- Bearing for one finger of a small gripper, fixed in the hand's sheet-metal frame.
- Datum: the face on which the finger's bush turns, z = 0, looking up.
- Frame: aluminium shelf 1.5 mm thick, top at z −0.5, with a reamed hole of 6.5 mm. Only its top is open to a press tool; a forked anvil supports it from below.
- Bush: brass journal of 4.46 mm with a flange 8 mm across. A clip on the journal turns just under z −8.
- Free room under the post ends at z −9.8, at the tip of a servo's screw 3.3 mm from the post's axis.
- The finger may rock by no more than 0.5°.
- Worst load: 10 N sideways on the finger, 40 mm below the datum.
- Quantity: 1,000 a year. Greased at assembly, never again.

A 1.5 mm shelf is too short to be a bearing, so the post hangs 8 mm of bore through it. With a 4.5 mm bore the journal has 0.04 mm of play and rocks about 0.3°.

- It is pressed in from above. The seat is knurled to 6.56 mm for the 6.5 mm hole, and a cone below leads it in.
- A flange, 8 mm wide and 0.5 mm thick, stops it at the right height and squares it to the shelf.
- Below the shelf it narrows to 6 mm, which leaves a 0.75 mm wall round the bore.

The knock tips the post with 10 × 39 = 390 N mm. Over the flange's 4 mm radius this tries to lift it with about 100 N, which the knurl must hold; a push-out test has to confirm it.

Free-cutting steel 11SMnPb30 suits the turned bore and bears a brass journal. It is blackened and oiled against rust.

The model, in CadQuery:

```python
"""Pivot post. Its thrust face is z = 0."""

import cadquery as cq

LEAD_IN = 0.3
T = 1.5
POST_D, POST_L = 6, 8
POST_SEAT_D, POST_GRIP = 6.5, 0.06  # the reamed hole, and how much wider the knurl is
PIVOT_D = 4.5
FLANGE_D, FLANGE_T = 8, 0.5  # of the post

post = (
    cq.Workplane("XZ")
    .polyline(
        [
            (0, 0),
            (FLANGE_D / 2, 0),
            (FLANGE_D / 2, -FLANGE_T),
            ((POST_SEAT_D + POST_GRIP) / 2, -FLANGE_T),
            ((POST_SEAT_D + POST_GRIP) / 2, -FLANGE_T - T),
            (POST_D / 2, -FLANGE_T - T - 2 * LEAD_IN),  # leads the knurl in
            (POST_D / 2, -POST_L + LEAD_IN),
            (POST_D / 2 - LEAD_IN, -POST_L),
            (0, -POST_L),
        ]
    )
    .close()
    .revolve(360, (0, 0), (0, 1))
    .faces(">Z")
    .workplane()
    .cskHole(PIVOT_D, PIVOT_D + 2 * LEAD_IN, 90)
)

result = post
```
